- Closes the service opening in a robot base's connector plate. The encoder back-up board must come out with it, while the plugs beside it stay in.
- Datum: centre of the opening, which is 78 wide and 80 high.
- Connector plate: 3 mm steel, with M3 threads at (±32, ±43.5).
- Board: 76 × 78 mm with three AA cells, inside the opening. It stands on four 8 mm spacers at (±34, ±35), each with an M3 stud 3 mm long.
- Free room, seen from outside: from 44 left to 47 right, and 56 up and down. Sockets and screw heads lie beyond.
- Load: the board's weight and handling.
- Welding dust outside.
- 400 a year.

The board has to pass the opening, so this part is a flat plate that overlaps it from outside and carries the board on its back.

It is laser-cut from 3 mm S235, 84 × 98 mm with 4 mm corners. The overlap is 3 mm at the sides, and 9 mm above and below, where the screws need it. Their four 3.4 mm holes lie 3.5 mm beyond the opening's edge and 5.5 mm inside the cover's. Bare metal on metal would let welding dust in, so the overlap lies on a thin bead of liquid gasket all round, which is renewed each time the cover comes off.

The spacers screw straight into the plate. At 3 mm thick it gives an M3 thread six turns and takes the whole stud, so nothing sticks out and no nuts are needed. These four threads are cut in a jig after the laser. Four screws free the cover and board together.

The part in FreeCAD (millimetres):

```python
"""Battery cover. Comes off with the battery board on it, and the sockets stay plugged."""

import FreeCAD as App
import Part
from FreeCAD import Vector

CLEAR = {3: 3.4, 4: 4.5, 5: 5.5, 6: 6.6, 8: 9, 10: 11}  # clearance holes


def oblong(u0, u1, v0, v1, radius, thick):
    """A plate with rounded corners, standing on z = 0."""
    plate = Part.makeBox(u1 - u0, v1 - v0, thick, Vector(u0, v0, 0))
    corners = [e for e in plate.Edges if abs(e.CenterOfMass.z - thick / 2) < 0.01]
    return plate.makeFillet(radius, corners)


def holes(points, d, depth):
    return [Part.makeCylinder(d / 2, depth, Vector(x, y, 0)) for x, y in points]


PANEL_THICK = 3
BOARD_HOLES = (68, 70)
HATCH_COVER = (84, 98)
HATCH_SCREWS = (64, 87)
BOARD_POINTS = [(a * BOARD_HOLES[0] / 2, b * BOARD_HOLES[1] / 2) for a in (-1, 1) for b in (-1, 1)]
HATCH_POINTS = [(a * HATCH_SCREWS[0] / 2, b * HATCH_SCREWS[1] / 2) for a in (-1, 1) for b in (-1, 1)]
SPACER_THREADS = holes(BOARD_POINTS, 3, PANEL_THICK)

cover = oblong(-HATCH_COVER[0] / 2, HATCH_COVER[0] / 2, -HATCH_COVER[1] / 2, HATCH_COVER[1] / 2, 4, PANEL_THICK)
cover = cover.cut(holes(HATCH_POINTS, CLEAR[3], PANEL_THICK) + SPACER_THREADS)

result = cover
Part.show(result)
```
